A battery bay in a greenhouse robot needs a light door that one push releases and that swings out 110°, four a year. Measured from the upright pivot axis, the opening runs from a jamb's edge 13 mm on one side to a wall plate 299 mm on the other, and is 289 mm high between floor and frame; the door may stand out no more than 10 mm from the axis. Two hinge blocks present flat faces 5 mm outside the axis, with pilot holes for 2.9 mm screws 18 mm along the door, at 113.5 and 128.5 mm above and below mid height, and a magnetic catch holds a glued steel striker near the free edge, in sun and air up to 40 °C.

A flat sheet is enough here, because only a hand and a magnet load it. I mill it from 4 mm ASA sheet, which stands sunlight; a laser would melt its edges and give off hydrogen cyanide. It measures 301 × 285 mm, which leaves 2 mm above and below and about 6 mm at the free edge.

The hinge edge decides the fit. It runs 8 mm past the pivot axis, and the outer face lies 9 mm in front of it. That corner therefore swings on a radius of √(8² + 9²) = 12.0 mm and passes the jamb, 13 mm away, with 1 mm to spare. A thicker sheet or a longer edge would soon touch.

Four 3.4 mm holes take the hinge blocks' screws. The striker is glued on, so the front shows no other holes. The corners are rounded to 2 mm.

CAD program (CadQuery, mm):

```python
"""Door. x runs along it, with the pivot axis at x = -125; y = 0 is mid height; z = 0 is the inner face, 5 mm outside the axis, and z points outward."""

import cadquery as cq

floor_z, floor_t = 65, 6
deck_z, frame_t = 380, 20
floor_top, frame_z = floor_z + floor_t, deck_z - frame_t
wall_h = frame_z - floor_top
door_t, door_span, door_gap = 4, (-133, 168), 2
hinge_h, hinge_screw_y, hinge_screw_gap = 46, -107, 15
hinge_z = wall_h / 2 - hinge_h / 2 - 0.5


def both(half):
    return (-half, half)


door_screws = [(hinge_screw_y, z + dz) for z in both(hinge_z) for dz in both(hinge_screw_gap / 2)]


def make_door():
    return (
        cq.Workplane("XY", origin=(door_span[0], 0, 0))
        .box(door_span[1] - door_span[0], wall_h - 2 * door_gap, door_t, centered=(False, True, False))
        .edges("|Z")
        .fillet(2)
        .faces(">Z")
        .workplane(origin=(0, 0, 0))
        .pushPoints(door_screws)
        .hole(3.4)
    )


result = make_door()
```
